The lift cylinder of our balancing arm stands on a cross pin inside the mast. Something must keep its foot near the middle of that pin; this is it, one on each side.

Datum is the middle of the pin, which is 29.96 in diameter. The foot has a spherical bearing whose inner ring is 22 wide, so its faces are at 11 mm. The cylinder's eye round it is 18 wide and 76 across, and must be free to tilt by 2°. The supporting lugs' inner faces are at 55.56 mm.

The cylinder's pull goes through ring and pin, not through your part, which sees only small side forces. It must go on by hand and never jam the ring. No access after assembly. 80 a year.

With no real load, a sawn length of mild steel tube is enough. Tube 38.1 outside with a 3.8 wall has a bore of 30.5, which slides over the 29.96 pin without reaming.

The space from ring to lug is 55.56 - 11 = 44.56. I cut the piece to 43.06, leaving 1.5 mm. That covers a saw cut slightly out of square and lugs that don't stand quite true, yet the cylinder can't wander far.

The tube is wider than the ring's face and so overlaps the eye, but the ring stands 2 mm proud of it. At the tube's 19 mm radius, a tilt of 2° uses only 0.7 mm of that. No holes, shoulders or finishing cuts are needed.

The part in build123d (millimetres):

```python
"""Cylinder spacer. z runs outward along the pin, from the tube's end at the ring; with the play shared evenly, the pin's middle is at z = -11.75."""

from build123d import *

T8 = 7.94
T25 = 25.4
W3 = 3.175  # wall of the light tubes
STANDING = (Align.CENTER, Align.CENTER, Align.MIN)
COLUMN = 177.8
HALF = COLUMN / 2
SPACER_TUBES = {25: (31.75, W3), 30: (38.1, 3.8)}
FOOT_BEARING, FOOT_SPACER_PLAY = (30, 40.7, 22), 1.5  # ISO 12240-1 GE 30: bore, ball and width
FOOT_SPACER_L = HALF - T8 - T25 - FOOT_BEARING[2] / 2 - FOOT_SPACER_PLAY


def round_tube(d, wall, length):
    with BuildPart() as piece:
        Cylinder(d / 2, length, align=STANDING)
        Cylinder(d / 2 - wall, length, align=STANDING, mode=Mode.SUBTRACT)
    return piece.part


result = round_tube(*SPACER_TUBES[FOOT_BEARING[0]], FOOT_SPACER_L)
```
